The main cargo basket of an off-road carrier needs a shell that holds 650 kg. Datum is the vehicle's middle on the floor's underside, x aft. Two bearers take M10 screws at x = -270 and 338, y = ±170 mm, and two aluminium battens will stiffen the floor at y = ±85. Another basket, 722 mm wide over its rim, pokes in from the front and is tied to each wall by M8 at x = -305, 220 mm up. A 22 mm tube rim runs at y = ±376 through (x, height) = (-350, 243), (96, 296) and (645, 257), and crosses over the tail from side to side, with a 55 mm bend at each rear corner. Side pockets are welded on below 155 mm. A stop switch on each wall takes M4 screws at x = -264 and -216, 196 mm up. Masts stand at x = 785. Outdoors, 50 a year.

The other basket decides the form: this one has no front wall, and its sides stand 749 mm apart inside, which leaves 13 mm beside the other's rim. Where the two rims run side by side, only 4 mm is left between the tubes.

I fold it from one blank of 3 mm 5052 aluminium. The floor is 845 x 510 mm. Bilges slope out to a crease 155 mm up, walls stand upright above that, and a leaning tail closes the rear at x = 643, well short of the masts. Walls and tail end 11 to 12 mm under the tube's middle, ready for its weld. At the two rear corners the tube cuts across on its 55 mm bend, and sharp tips of sheet would stand bare about 10 mm outside it. So the top rear corner of each wall and both top corners of the tail are rounded to 35 mm in the blank. The tube then runs unwelded for about 60 mm round each bend, over an opening that reaches some 45 mm down the corner's seam. With no front panel the wall's free edge is weak, and the tie to the other basket holds it there.

The bilges stay unpierced, because the pockets are welded on them. Water leaves by the open front. The tail has 15 mm holes, which start about 50 mm up. Each wall has six slanted windows of different widths, which save weight and take straps.

CAD program (build123d, mm):

```python
"""Rear tub. Open toward the front basket, whose tail nests in it."""

import math
from itertools import combinations
from build123d import *

CLEAR = {3: 3.4, 4: 4.5, 5: 5.5, 6: 6.6, 8: 9, 10: 11, 12: 13.5, 16: 17.5}
SEAM = 0.25


def sin(a):
    return math.sin(math.radians(a))


def cos(a):
    return math.cos(math.radians(a))


def tan(a):
    return math.tan(math.radians(a))


BEARER_XS = (-790, -337, -270, 338)
BEARER_Y = 170
SIDE_STOP_AT = (-240, 196)
SIDE_STOP_FEET = [(-24, 0), (24, 0)]
BASKET_T = 3
RAIL_D = 22
RAIL_BEND = 55
TIP_R = 35  # rounds the sheet's top corners, which would stand out past the rail's rear bends
SLOT_LEAN = 28
MESH_D, MESH_PITCH, MESH_ROW = 15, 30, 21
REAR_HALF = 376
REAR_FLOOR = (-285, 560, 255)
REAR_CREASE = 155
REAR_RIM = [(-350, 243), (96, 296), (645, 257)]
REAR_SLOTS = [(72, 74), (212, 52), (365, 76), (500, 36), (-70, 74), (-190, 52)]
TIE_AT = (-305, 220)
TIE_HOLE = 10


def circles(plane, d, places=((0, 0),)):
    with BuildSketch(plane) as sketch:
        with Locations(*places):
            Circle(d / 2)
    return sketch.sketch


def mesh(rows, reach):
    """Staggered perforation: rows are heights on the panel, and reach(height) gives the span (from, to) that is pierced."""
    places = []
    for k, v in enumerate(rows):
        start, end = reach(v)
        places += [(u, v) for i in range(-30, 31) if start <= (u := (i + k % 2 / 2) * MESH_PITCH) <= end]
    return places


def folded(t, inward, base, *flanges):
    """Folded sheet with an inner radius of t. Panels are drawn to sharp corners on the outer skin, and a flange is
    (its parent's number, corners). Panels that meet without a bend are held back for a weld, whose bead is left out"""
    panels = [[Vector(*p) for p in corners] for corners in (base, *(f[1] for f in flanges))]

    def normal(panel):
        return sum(((a - panel[0]).cross(b - panel[0]) for a, b in zip(panel[1:], panel[2:])), Vector()).normalized()

    def into(panel, root, line):
        way = sum(panel, Vector()) / len(panel) - root
        return (way - line * way.dot(line)).normalized()

    def trimmed(panel, root, way, back):
        depths, kept = [(p - root).dot(way) - back for p in panel], []
        for p, q, a, b in zip(panel, panel[1:] + panel[:1], depths, depths[1:] + depths[:1]):
            kept += [p] * (a >= 0) + ([p + (q - p) * (a / (a - b))] if a * b < 0 else [])
        return kept

    normals = [normal(panels[0]) * math.copysign(1, normal(panels[0]).dot(Vector(inward)))]
    flats, bends = list(panels), []
    for k, (parent, _) in enumerate(flanges, 1):
        up = normals[parent]
        line = up.cross(normal(panels[k])).normalized()
        root = min(panels[k], key=lambda p: abs((p - panels[parent][0]).dot(up)))
        a, b = into(panels[parent], root, line), into(panels[k], root, line)
        angle, rises = (-a).get_angle(b), b.dot(up) > 0
        normals.append(up * cos(angle) + a * sin(angle) * (1 if rises else -1))
        back = (2 * t if rises else t) * tan(angle / 2)
        flats[parent], flats[k] = trimmed(flats[parent], root, a, back), trimmed(flats[k], root, b, back)
        bends.append((parent, k, root, a, b, back, angle, 2 * t if rises else -t))
    for i, j in combinations(range(len(panels)), 2):
        shared = [p for p in panels[i] if any((p - q).length < 1e-4 for q in panels[j])]
        if len(shared) == 2 and flanges[j - 1][0] != i:
            line, back = (shared[1] - shared[0]).normalized(), t * tan(normals[i].get_angle(normals[j]) / 2) + SEAM
            for k in (i, j):
                flats[k] = trimmed(flats[k], shared[0], into(panels[k], shared[0], line), back)
    solids = [Solid.extrude(Face(Wire.make_polygon(flat)), n * t) for flat, n in zip(flats, normals)]
    for parent, k, root, a, b, back, angle, centre in bends:
        line, up, start = b.cross(a).normalized(), normals[parent], root + a * back
        spans = [[(p - root).dot(line) for p in flats[i] if abs((p - root).dot(way) - back) < 1e-4] for i, way in ((parent, a), (k, b))]
        p, q = start + line * max(map(min, spans)), start + line * min(map(max, spans))
        solids.append(Solid.revolve(Face(Wire.make_polygon([p, q, q + up * t, p + up * t])), angle, Axis(start + up * centre, line)))
    return solids[0].fuse(*solids[1:]).clean()


def under_rail(points):
    """The edge of a wall that a rail through these (x, z) points is welded on: its offset, with each bend cut by a chord."""
    gap, edge = RAIL_D / 2 + 0.1, []
    ways = [(Vector(b) - Vector(a)).normalized() for a, b in zip(points, points[1:])]
    for k, way in enumerate(ways):
        down = Vector(way.Y, -way.X) * gap
        first, last = (RAIL_BEND * tan(way.get_angle(ways[j]) / 2) if 0 <= j < len(ways) else 0 for j in (k - 1, k + 1))
        edge += [Vector(points[k]) + way * first + down, Vector(points[k + 1]) - way * last + down]
    return [(p.X, p.Y) for p in edge]


def toward_rail(foot, rail):
    """Where an end panel that rises from foot ends, a root gap short of its rail, in (x, z)."""
    way = (Vector(rail) - Vector(foot)).normalized()
    top = Vector(rail) - way * (RAIL_D / 2 + 1.2) + Vector(way.Y, -way.X) * BASKET_T / 2
    return top.X, top.Y


def slanted_slots(plane, slots, lean):
    """Parallelogram windows in a basket wall: (x at the top, z at the top, z at the foot, width)."""
    with BuildSketch(plane) as sketch:
        for x, top, foot, width in slots:
            run = math.copysign((top - foot) * tan(SLOT_LEAN), lean or x)
            Polygon((x - width / 2, top), (x + width / 2, top), (x + width / 2 + run, foot), (x - width / 2 + run, foot), align=None)
        fillet(sketch.vertices(), 5)
    return sketch.sketch


def slope_plane(origin, along, rise):
    """A slanted panel's plane: x along its foot, y up its slope."""
    return Plane(origin, x_dir=along, z_dir=Vector(along).cross(Vector(rise)))


REAR_MOUNTS = [(x, y) for x in BEARER_XS[2:] for y in (-BEARER_Y, BEARER_Y)]
REAR_WALL = REAR_HALF + BASKET_T / 2
TAIL = toward_rail((REAR_FLOOR[1], 0), REAR_RIM[-1])

x0, x1, y = REAR_FLOOR
knee = x1 + (TAIL[0] - x1) * REAR_CREASE / TAIL[1]
wall = [(x0, REAR_CREASE), *under_rail(REAR_RIM)[:-1], TAIL, (knee, REAR_CREASE)]
tail = [(x1, y, 0), (knee, REAR_WALL, REAR_CREASE), (TAIL[0], REAR_WALL, TAIL[1])]
with BuildPart() as tub:
    add(folded(BASKET_T, (0, 0, 1), [(x0, -y, 0), (x1, -y, 0), (x1, y, 0), (x0, y, 0)],
               *[(0, [(x0, s * y, 0), (x1, s * y, 0), (knee, s * REAR_WALL, REAR_CREASE), (x0, s * REAR_WALL, REAR_CREASE)]) for s in (-1, 1)],
               (0, tail + [(u, -v, w) for u, v, w in tail[::-1]]),
               *[(k, [(u, s * REAR_WALL, w) for u, w in wall]) for k, s in ((1, -1), (2, 1))]))
    tips = [e for e in tub.edges() if e.length < 2 * BASKET_T and e.center().X > TAIL[0] - 10]  # two of the walls, two of the tail
    fillet(tips, TIP_R)
    windows = [(u + width / 2, REAR_RIM[1][1] - 30 - abs(u + width / 2 - REAR_RIM[1][0]) * (0.07 if u > 0 else 0.14), REAR_CREASE + 20, width) for u, width in REAR_SLOTS]
    extrude(slanted_slots(Plane.XZ, windows, 1), REAR_WALL, both=True, mode=Mode.SUBTRACT)
    extrude(circles(Plane.XZ, CLEAR[4], [(SIDE_STOP_AT[0] + u, SIDE_STOP_AT[1]) for u, _ in SIDE_STOP_FEET]), REAR_WALL, both=True, mode=Mode.SUBTRACT)
    extrude(circles(Plane.XZ, TIE_HOLE, [TIE_AT]), REAR_WALL, both=True, mode=Mode.SUBTRACT)
    end = slope_plane((x1, 0, 0), (0, -1, 0), (TAIL[0] - x1, 0, TAIL[1]))
    holes = mesh([60 + k * MESH_ROW for k in range(6)], lambda v: (52, 180 + 0.6 * v))
    extrude(circles(Plane.XY, CLEAR[10], REAR_MOUNTS), BASKET_T, mode=Mode.SUBTRACT)
    extrude(circles(end, MESH_D, holes + [(-u, v) for u, v in holes]), BASKET_T, mode=Mode.SUBTRACT)

result = tub.part
```
